A robot arm stands on the overhanging edge of a sheet metal body. The overhang needs support from inside. Heights are from the ground, widths from the vehicle's middle plane.

- Arm axis: 205 mm out. The support stands 44 mm behind it, just clear of the foot's screws.
- Inside faces there: floor at 352 mm; side wall 165 mm out, up to 449 mm; from there a slope out to 281 mm at 492 mm; then upright to the top sheet's underside at 510 mm.
- Weld seams run along the floor's edge and the top sheet's outer edge. Between slope and upright the sheet is bent, with a radius of 2 mm inside.
- A computer reaches out to 110 mm, and cables pass beside it.
- Load: 130 N down and a peak moment of 105 N m, sideways.
- 50 a year.

The load has to get from the overhang round a corner and down to the floor. A flat rib on edge does that with little metal, so this is one piece of 8 mm S235, laser cut with no bends and welded in.

Its outline follows the wall, the slope and the top sheet, with 0.1 mm left for the seams. Over the side wall it is 60 mm deep. If it took the whole load alone, the moment there would be 105 + 130 × 0.04 = 110 N m, and the stress 110 000 / (8 × 60² / 6) = 23 MPa. S235 yields at 235.

Below, a leg 25 mm wide runs down the wall to the floor. It ends 140 mm from the middle plane, which leaves 30 mm beside the computer for cables. Three corners are cut off by 4 mm, two at the outer edge and one at the floor, to clear the seams and the bend.

The leg sets the thickness. The moment does not fade on its way down: if the rib took the whole load alone, the leg's upper end would bear 105 + 130 × 0.053 = 112 N m. In 2 mm sheet the stress there would be 112 000 / (2 × 25² / 6) = 538 MPa, more than twice the yield. At the floor the cut corner leaves only 21 mm of width, and the stress would be 112 000 / (2 × 21² / 6) = 762 MPa. The wall and the top sheet help, but no sum here shows that they help enough, so the rib is made to bear the load without them. 6 mm would still give 254 MPa at the floor; 8 mm gives 112 000 / (8 × 21² / 6) = 190 MPa. The front face stands 44 mm behind the arm's axis, and the thickness goes to the back, away from the foot's screws.

CAD program (FreeCAD, mm):

```python
"""Arm rib."""

import math

import FreeCAD as App
import Part
from FreeCAD import Vector

SHEET = 2
FIT_UP = 0.1
TUB_HALF = 167
DECK_HALF = 283
FLOOR = 350
WING_ROOT = 448
LIP = 491
TOP = 512
WING_ANGLE = math.degrees(math.atan2(DECK_HALF - TUB_HALF, LIP - WING_ROOT))
RIB_WIDTH = 25
RIB_THICK = 8  # the leg bears the whole moment down to the floor


def make_arm_rib():
    """Stands across the overhang behind the arm's foot, and leads its load down to the floor. Its corners clear the seams and the bend.
    Drawn lying flat: x is the distance from the middle plane, y the height from the ground, and z the thickness, toward the back."""
    inset = SHEET + FIT_UP
    wall, edge, rise, floor, top = TUB_HALF - inset, DECK_HALF - inset, inset * math.tan(math.radians(WING_ANGLE) / 2), FLOOR + inset, TOP - inset
    points = [
        Vector(wall - RIB_WIDTH, floor, 0),
        Vector(wall, floor, 0),
        Vector(wall, WING_ROOT + rise, 0),
        Vector(edge, LIP + rise, 0),
        Vector(edge, top, 0),
        Vector(wall - RIB_WIDTH / 2, top, 0),
        Vector(wall - RIB_WIDTH, WING_ROOT, 0),
    ]
    outline = Part.Face(Part.makePolygon(points + points[:1]))
    rib = outline.extrude(Vector(0, 0, RIB_THICK))
    middles = [Vector(x, y, RIB_THICK / 2) for x, y in ((edge, LIP + rise), (edge, top), (wall, floor))]
    corners = [e for e in rib.Edges if any(e.CenterOfMass.distanceToPoint(m) < 0.01 for m in middles)]
    return rib.makeChamfer(4, corners)


result = make_arm_rib()
Part.show(result)
```
